- Job: lets an M6 bolt be tightened through a lander's deck without crushing it.
- The deck is a bonded sandwich: two 3 mm aluminium skins on a 42 mm aluminium honeycomb core. The skins have 6.6 mm holes; the hole in the core is cut to suit this part.
- The closest bolts stand 22 mm apart, and core must remain between them.
- Load: the bolt's preload, up to about 9 kN, along the axis. The honeycomb can take almost none of it at one spot.
- It goes in before the second skin, and can't be reached afterwards.
- Dry use: indoors while the lander is built, then launch, vacuum, and sun and shade on the Moon.
- 438 a year.

The bolt's clamping force has to pass from skin to skin, so I fill the way between them with a plain tube. It is exactly as long as the core is thick, 42 mm: both skins then rest on its ends and still lie flat on the honeycomb.

The bore is 6.6 mm, in line with the holes in the skins. Outside it measures 16 mm. That gives a section of π/4 × (16² − 6.6²) = 167 mm², so 9 kN makes 54 MPa, far below the yield of 6061-T6. At the closest bolts, 22 mm apart, 6 mm remain between two sleeves for honeycomb and glue.

It is turned from 6061 bar, which matches the skins, so heat moves both alike. There are no flanges or grooves: the skins shut it in, and at 438 a year each extra cut would be paid for many times.

The part in FreeCAD (millimetres):

```python
"""Deck sleeve."""

import FreeCAD as App
import Part
from FreeCAD import Vector

DECK_CORE = 42
SLEEVE_D = 16  # potted in the core at each bolt
CLEAR = {2: 2.4, 2.5: 2.9, 3: 3.4, 4: 4.5, 5: 5.5, 6: 6.6, 8: 9, 10: 10.5}

bore = CLEAR[6]
outside = SLEEVE_D
long = DECK_CORE

length = Part.makeCylinder(outside / 2, long).cut(Part.makeCylinder(bore / 2, long))

result = length
Part.show(result)
```
